- Two of these hold the aluminium sections of a small servo motor together, in opposite corners.
- Datum: the seat under the head.
- Clamped length: 82.3 mm of aluminium with 2.9 mm holes.
- Beyond it: a flange 5 mm thick, tapped M2.5 right through. Its far side is the motor's mounting face, 87.3 from the seat, and nothing may stand out of it.
- The head lies in a notch with 2.9 mm radius round the bolt's axis, 2.7 deep, and must stay below its rim. The tool comes from behind.
- Each bolt must keep at least 225 N of clamping under shaft load, spring force and peak torque.
- The stack warms by about 70 K in use.
- 40,000 a year.

A long, thin bolt in this number is headed from wire and rolled, with no cutting. I use 23MnB4, toughened and blackened.

It is 86.5 long under the head. That puts 4.2 mm into the flange's thread and leaves the tip 0.8 short of the mounting face. The thread is 9 long, so it starts 4.8 before the clamped stack ends and cannot run out early.

The shank stays at the rolling diameter of 2.2, so one wire size serves the whole bolt, with 0.35 of air all round in its hole.

225 N on the thread's 3.39 mm² is 66 MPa. Aluminium outgrows steel, which adds at most 9.5e-6 x 70 x 205,000 = 136 MPa in the shank when warm, or 153 in the thread. Toughened steel takes both and leaves room for a higher tightening load.

The head is 4.5 across and 2.5 high, 0.2 below the rim, with a 2 mm hex socket.

The part in FreeCAD (millimetres):

```python
"""Tie bolt."""

import math

import FreeCAD as App
import Part
from FreeCAD import Vector

TIE_M = 2.5
TIE_L, TIE_THREAD, TIE_HEAD_D, TIE_HEAD_H, TIE_KEY = 86.5, 9, 4.5, 2.5, 2
TIE_BLANK = 2.2  # rolling diameter of M2.5


def half_section(points):
    """What a revolve about z needs, from (diameter, z) corners."""
    corners = [Vector(d / 2, 0, z) for d, z in points]
    return Part.Face(Part.makePolygon(corners + corners[:1]))


m = TIE_M
length = TIE_L
head_d = TIE_HEAD_D
head_h = TIE_HEAD_H
key = TIE_KEY
shank = TIE_BLANK
thread = TIE_THREAD

waist = [(m, thread - length), (shank, thread - length), (shank, 0)] if shank else [(m, 0)]
screw = half_section([(0, -length), (0.76 * m, -length), (m, 0.12 * m - length), *waist, (head_d, 0), (head_d, 0.9 * head_h),
                      (head_d - 0.2 * head_h, head_h), (0, head_h)]).revolve(Vector(0, 0, 0), Vector(0, 0, 1), 360)

key_r = key / 2 / math.cos(math.pi / 6)
corners = [Vector(key_r * math.cos(i * math.pi / 3), key_r * math.sin(i * math.pi / 3), head_h) for i in range(6)]
socket = Part.Face(Part.makePolygon(corners + corners[:1])).extrude(Vector(0, 0, -0.55 * head_h))
screw = screw.cut(socket)

result = screw
Part.show(result)
```
